This arm carries one motor of a folding drone and swings 113° by hand. Datum: the pivot axis, x toward the motor, y the way it folds, z from the floor.

- Pivot: 6 mm post. Spring washer on a seat at z 42.0, shell above at 50.25.
- Stops: hull walls meet its flanks, 5.2 mm either side of the centre line.
- Detent: a sprung nose, z 42.9 to 49.7, presses on the hub 6 mm from the axis, at 249.5° with the arm open and 136.5° folded. Its flanks lie at 40° and 55° to the rim.
- Motor: x 88, base 16 mm across, face at z 47.9, three M1.6 threads at radius 6, at -30°, 90° and 210°.
- Leg plate under the motor at z 40.6, with a 17.6 mm spigot.
- A rotor passes below at z 41.4, 14.5 mm from the pivot.

Five thin wires run hidden from motor to pivot. Loads: 0.84 N lift; 10 N at floor level under the motor, pushing back toward the pivot and 30° to the folding side. 100,000 a year.

The foot's 10 N acts far below the arm, so it twists the arm as well as bending it. I make the arm an ABS moulding 10.4 mm wide, with a wire channel open on the +y side for a bonded cover, which turns it into a box. The mould opens upward, and one slide forms the channel.

The hub is two rings with a gap of about 4.3 mm, so the wires leave close to the axis and hardly move in folding. Its bore is 6.2 mm. Both rings carry two V notches, 0.85 deep, cut to the nose's flanks, with ramps on top that bend the nose aside at assembly.

The underside stays at z 42.4 near the pivot, 1 mm above the passing rotor. The arm then flares into a 20.2 mm pod. The motor sits in a 2.5 mm recess on a 1.2 mm deck, and the leg's spigot enters a 17.8 mm bore from below.

CAD program (build123d, mm):

```python
"""Front left arm."""

import math
from dataclasses import dataclass
from functools import cache
from build123d import *

WALL = 1.1
DRAFT = 1.0
RIB_DRAFT = 0.6
LEAD_IN = 0.3  # chamfer on posts, bores and spigots
EAR_Z = 17.8
FOLD = 113
POST_D = 6
HUB_BORE = 6.2
STOP_RADII = (4.8, 7.1)
STOP_TURN = -100
STOP_LUG_ARC = 45
STOP_ROOM = 0.25
HUB_WEB = 1.9
ARM_DRAFT, ARM_EDGE, FLANGE, COVER_T, REBATE = 1.2, 0.8, 1.4, 1.2, 0.3
POD_D = 20.2
POD_H = 9.8
POD_WALL = 1.2
POD_RECESS = 2.5
POD_DECK = 1.2


@dataclass(frozen=True)
class Arm:
    pivot: tuple  # of the left arm
    heading: float  # of the left arm, open
    hand: int  # 1: the left arm folds anticlockwise
    motor: tuple
    half: float  # half the width
    hub_r: float
    rows: tuple  # x, bottom, top on the closed side, top on the cover's side
    ceiling: tuple  # of the wire channel: (x, z)
    scallop: tuple  # floor and outline of the sunk triangle near the root
    cover: tuple  # from x, to x
    pod_z: float
    pod_turn: float  # of the leg and the motor's screws
    pawl_turn: float  # where the pawl stands round the left hub
    sleeve: tuple  # round the left arm's wires: x, y, the way they run


FRONT = Arm(pivot=(25, -47), heading=-31.5, hand=1, motor=(88, 0), half=5.2, hub_r=6,
            rows=((0, 42.4, 50.15, 50.15), (19.5, 42.4, 50.3, 50.3), (26, 42.3, 50.6, 52.6), (70, 41.5, 48.9, 49.7)),
            ceiling=((-9, 48.5), (27, 48.5), (29, 49.3), (70, 47.7), (75, 47.5)),
            scallop=(49.7, ((26.5, 3.9), (11.5, -2.2), (11.5, -3.2), (23, -3.2))), cover=(7, 82),
            pod_z=40.6, pod_turn=-30, pawl_turn=218, sleeve=(11.5, -46, 180))
REAR = Arm(pivot=(24, 43), heading=30.7, hand=-1, motor=(93, -3), half=4, hub_r=7.5,
           rows=((0, 21.2, 27.95, 27.95), (11, 21.2, 27.95, 27.95), (27, 21.2, 29.6, 29.6), (33, 20.3, 30.4, 30.4), (75, 20.6, 29.0, 29.0)),
           ceiling=((-9, 26.5), (34, 26.5), (35, 28.6), (75, 27.4), (80, 27.2)),
           scallop=(28.1, ((33, 6), (32.6, 2.8), (20, -3.0), (20, -5), (9, -5), (9, 6))), cover=(8.4, 89.0),
           pod_z=21.0, pod_turn=0, pawl_turn=208, sleeve=(18.3, 25, 270))
NECK = ((18, 0.0), (15, 0.15), (12, 0.6), (9, 1.7), (6, 3.3))  # distance from the motor, flare a side
TICK = (14, 5.0, 0.7, 0.3)  # groove across the arm: distance from the motor, length, width, depth
NOTCH_DEPTH, NOTCH_RAMP = 0.85, 0.7  # the ramp bends the pawl aside as it is put in
NOTCH_FLANKS = (40, 55)  # to the rim: for folding, and for opening. Folding draws the nose into its notch, so that flank is the flatter
BASE_D = 16
MOTOR_BOLT_R = 6
MOTOR_M = 1.6
CLIP_RELIEF = 5
LEAD_WAY = (-5.9, 4.2, 4.4)  # the leads' opening in base and pod: middle, length, width


def slope(angle):
    return math.tan(math.radians(angle))


def turned(point, angle, about=(0, 0)):
    c, s = math.cos(math.radians(angle)), math.sin(math.radians(angle))
    return about[0] + c * point[0] - s * point[1], about[1] + s * point[0] + c * point[1]


def oblong(x0, x1, y0, y1):
    return [(x0, y0), (x1, y0), (x1, y1), (x0, y1)]


def centred(width, length):
    return oblong(-width / 2, width / 2, -length / 2, length / 2)


def along(line, x):
    """The height of a polyline over x."""
    line = sorted(line)
    (x0, y0), (x1, y1) = next((s for s in zip(line, line[1:]) if x <= s[1][0]), line[-2:])
    return y0 + (y1 - y0) * (x - x0) / (x1 - x0)


def mitres(points):
    """For each corner of an outline, the step that moves both its sides outward by 1."""
    sides = list(zip(points, [*points[1:], points[0]]))
    way = math.copysign(1, sum(a[0] * b[1] - b[0] * a[1] for a, b in sides))
    normals = [(way * (b[1] - a[1]) / math.dist(a, b), way * (a[0] - b[0]) / math.dist(a, b)) for a, b in sides]
    return [tuple((p + q) / (1 + m[0] * n[0] + m[1] * n[1]) for p, q in zip(m, n)) for m, n in zip([normals[-1], *normals], normals)]


def grown(points, by):
    return [(x + by * dx, y + by * dy) for (x, y), (dx, dy) in zip(points, mitres(points))]


def curves(*spans):
    """A closed wire of lines (two points) and Bezier curves (more)."""
    return Wire([Edge.make_line(*s) if len(s) == 2 else Edge.make_bezier(*s) for s in spans])


END = Plane.XZ  # outlines in (x, z), drawn toward -y


def prism(outline, start, stop, plane=Plane.XY, draft=0.0, r=0.0):
    """An outline drawn from start to stop along the plane's normal; it narrows by the draft, and r rounds its corners."""
    shrink = abs(stop - start) * slope(draft)
    rings = [[Vector(*p, level) for p in ring] for ring, level in ((outline, start), (grown(outline, -shrink), stop))]
    ends = [Face(Wire.make_polygon(ring)) for ring in rings]
    if r:
        ends = [face.fillet_2d(radius, face.vertices()) for face, radius in zip(ends, (r, r - shrink))]
    if not draft:
        solid = Solid.extrude(ends[0], (0, 0, stop - start))
    elif r:
        solid = Solid.make_loft([face.outer_wire() for face in ends], ruled=True)
    else:
        solid = Solid(Shell([*ends, *(Face(Wire.make_polygon([rings[0][i - 1], rings[0][i], rings[1][i], rings[1][i - 1]])) for i in range(len(outline)))]))
    return solid.transform_shape(plane.reverse_transform)


def post(d, start, stop, plane=Plane.XY, draft=0.0, at=(0, 0)):
    """A round of diameter d at start, drawn to stop along the plane's normal; it narrows by the draft."""
    seat = Plane(origin=(*at, start), x_dir=(1, 0, 0), z_dir=(0, 0, stop - start))
    length = abs(stop - start)
    solid = Solid.make_cone(d / 2, d / 2 - length * slope(draft), length, seat) if draft else Solid.make_cylinder(d / 2, length, seat)
    return solid.transform_shape(plane.reverse_transform)


class Prism(BasePartObject):
    def __init__(self, *sizes, mode=Mode.ADD, **options):
        super().__init__(prism(*sizes, **options), mode=mode)


class Post(BasePartObject):
    def __init__(self, *sizes, mode=Mode.ADD, **options):
        super().__init__(post(*sizes, **options), mode=mode)


class Mouth(BasePartObject):
    """The chamfer of a bore of diameter d that opens at level and goes in the way of +1 or -1."""

    def __init__(self, d, level, way, plane=Plane.XY, size=LEAD_IN):
        super().__init__(post(d + 2 * size, level, level + way * (size + 0.1), plane, 45), mode=Mode.SUBTRACT)


def hub_span(arm):
    return arm.rows[0][1] - 0.1, arm.rows[0][2] + 0.1


def stop_sector(inner, root, tip, start, arc):
    """A piece of a ring round a rear pivot, from the angle start anticlockwise. Its round faces are drafted, and its ends square."""
    outer, lean = STOP_RADII[1], abs(tip - root) * slope(DRAFT)
    with BuildPart() as sector:
        with BuildSketch(END):
            Polygon((inner, root), (outer, root), (outer - lean, tip), (inner + lean, tip), align=None)
        revolve(axis=Axis.Z, revolution_arc=arc)
    return sector.part.rotate(Axis.Z, start)


def motor_z(arm):
    return arm.pod_z + POD_H - POD_RECESS


def arm_section(x, y0, y1, bottom, top0, top1):
    """Across the arm: drafted sides and rounded top edges."""
    lean0, lean1, rise = (top0 - bottom) * slope(ARM_DRAFT), (top1 - bottom) * slope(ARM_DRAFT), (top1 - top0) / (y1 - y0) * ARM_EDGE
    edge = ARM_EDGE * slope(ARM_DRAFT)
    net = [(y0, bottom), (y0 + lean0 - edge, top0 - ARM_EDGE), (y0 + lean0, top0), (y0 + lean0 + ARM_EDGE, top0 + rise),
           (y1 - lean1 - ARM_EDGE, top1 - rise), (y1 - lean1, top1), (y1 - lean1 + edge, top1 - ARM_EDGE), (y1, bottom)]
    points = [(x, *p) for p in net]
    return curves(points[0:2], points[1:4], points[3:5], points[4:7], points[6:8], [points[7], points[0]])


def arm_bottom(arm):
    return [(-9, arm.rows[0][1]), *((x, bottom) for x, bottom, *_ in arm.rows[1:]), (arm.motor[0] - NECK[-1][0], arm.pod_z + 0.1)]


@cache
def arm_skin(arm):
    """The arm's outside: beam, flared neck and motor pod."""
    length, offset = arm.motor
    _, _, top0, top1 = arm.rows[-1]
    share = [(POD_D / 2 - arm.half + side * offset) / (POD_D / 2 - FRONT.half) for side in (-1, 1)]
    neck = [arm_section(length - back, -arm.half - flare * min(share[0], 1), arm.half + flare * min(share[1], 1) ** 1.5, along(arm_bottom(arm), length - back),
                        *(top - 0.035 * (NECK[0][0] - back) for top in (top0, top1))) for back, flare in NECK]
    with BuildPart() as pod:
        Post(POD_D, arm.pod_z, arm.pod_z + POD_H, draft=ARM_DRAFT, at=arm.motor)
        chamfer(pod.edges().filter_by(GeomType.CIRCLE).sort_by(Axis.Z)[-1], 0.55)
    with BuildPart() as skin:
        add(Solid.make_loft([arm_section(x, -arm.half, arm.half, *heights) for x, *heights in arm.rows], ruled=True))
        add([Solid.make_loft(neck), pod.part])
    return skin.part


def channel_outline(arm, start, by=0.0):
    """The wire channel from the side, as far as the pod."""
    floor = [(x, z + FLANGE) for x, z in arm_bottom(arm)[1:-1]]
    deck, end = motor_z(arm) - POD_DECK + 0.15, arm.cover[1] - REBATE
    outline = [(start, arm.rows[0][1] + FLANGE), *floor, (end, arm.pod_z + FLANGE + 0.1), (end, deck), (arm.motor[0] - POD_D / 2 - 1, deck), *reversed(arm.ceiling[1:]), (start, arm.ceiling[0][1])]
    return grown([p for p in outline if p[0] >= start], by)


@cache
def arm_hollow(arm):
    """Wire channel, the gap between the hub's rings and the cover's rebate: all open toward +y."""
    web, hub_web = arm.half - WALL - 0.1, arm.hub_r - HUB_WEB
    gap_z, pod_z = (arm.rows[0][1] + FLANGE + 0.2, arm.ceiling[0][1] - 0.2), (arm.pod_z + FLANGE - REBATE + 0.05, motor_z(arm) - POD_DECK)
    with BuildPart() as rebate:
        Prism(channel_outline(arm, arm.cover[0] + REBATE, REBATE), 0, -30, END)
        add(Pos(0, -COVER_T) * arm_skin(arm), mode=Mode.SUBTRACT)
    with BuildPart() as hollow:
        Prism(channel_outline(arm, 2, -(web + arm.half) * slope(RIB_DRAFT)), web, -30, END, draft=-RIB_DRAFT)
        Prism(oblong(-12, POST_D / 2 + 0.6, *gap_z), hub_web, -30, END, draft=-RIB_DRAFT)
        Prism(oblong(-11, -POST_D / 2, gap_z[0] + 0.1, gap_z[1] - 0.1), arm.hub_r + 1, 0, END, draft=-RIB_DRAFT)
        Prism(oblong(arm.cover[1] - 4.5, arm.cover[1] + 0.05, *pod_z), -arm.motor[1] - 2, -30, END, draft=-RIB_DRAFT)
        add(rebate.part)
    return hollow.part


def vee(tip, back):
    """A V that points to -x, from its tip back to x = back."""
    folding, opening = ((back - tip) / slope(flank) for flank in NOTCH_FLANKS)
    return [(tip, 0), (back, -folding), (back, opening)]


def hub_notches(arm):
    """Where the pawl drops in, open and folded."""
    first, (z0, z1) = arm.hand * (arm.pawl_turn - arm.heading), hub_span(arm)
    notch = prism(vee(arm.hub_r - NOTCH_DEPTH, arm.hub_r + 1), z0, z1 + 1, draft=-RIB_DRAFT)
    ramp = prism(vee(arm.hub_r - NOTCH_DEPTH, arm.hub_r + 1), z1 - NOTCH_RAMP, z1 + 0.1, draft=-33)
    return [cutter.rotate(Axis.Z, angle) for angle in (first, first - FOLD) for cutter in (notch, ramp)]


def motor_screws():
    """Round the pod: the first lies above the leg, the other two also hold leg or cap."""
    return [turned((MOTOR_BOLT_R, 0), angle) for angle in (0, 120, 240)]


def pod_place(arm):
    return Pos(*arm.motor) * Rot(0, 0, arm.pod_turn)


@cache
def build_arm(arm):
    (hub_z0, hub_z1), seat = hub_span(arm), motor_z(arm)
    with BuildPart() as beam:
        add(arm_skin(arm))
        Post(2 * arm.hub_r, hub_z0, hub_z1, draft=RIB_DRAFT)
        Prism(arm.scallop[1], arm.scallop[0], arm.scallop[0] + 4, draft=-8, mode=Mode.SUBTRACT)
        back, length, width, depth = TICK
        with Locations((arm.motor[0] - back, 0, sum(arm.rows[-1][2:]) / 2 - depth - (0.3 if arm is FRONT else 0.1))):
            Prism(centred(width, length), 0, 2, mode=Mode.SUBTRACT)
        add(arm_hollow(arm), mode=Mode.SUBTRACT)
        Post(HUB_BORE, hub_z0 - 1, hub_z1 + 1, mode=Mode.SUBTRACT)
        Mouth(HUB_BORE, hub_z0, 1)
        add(hub_notches(arm), mode=Mode.SUBTRACT)
        if arm is REAR:  # the open stop's lug
            add(stop_sector(STOP_RADII[0], hub_z0, EAR_Z + WALL + STOP_ROOM, STOP_TURN, STOP_LUG_ARC))
        with Locations(pod_place(arm)):
            Post(BASE_D + 0.4, seat, seat + POD_RECESS + 1, draft=-DRAFT, mode=Mode.SUBTRACT)
            Post(POD_D - 2 * POD_WALL, arm.pod_z - 0.1, seat - POD_DECK, draft=ARM_DRAFT, mode=Mode.SUBTRACT)
            Post(CLIP_RELIEF, seat - POD_DECK - 1, seat + 1, mode=Mode.SUBTRACT)
            for at in motor_screws():
                Post(MOTOR_M + 0.2, seat - POD_DECK - 1, seat + 1, at=at, mode=Mode.SUBTRACT)
            middle, length, width = LEAD_WAY
            Prism(oblong(middle - length / 2 + 0.5, middle + length / 2, -width / 2, width / 2), seat - POD_DECK - 1, seat + 1, r=0.8, mode=Mode.SUBTRACT)
    return beam.part


result = build_arm(FRONT)
```
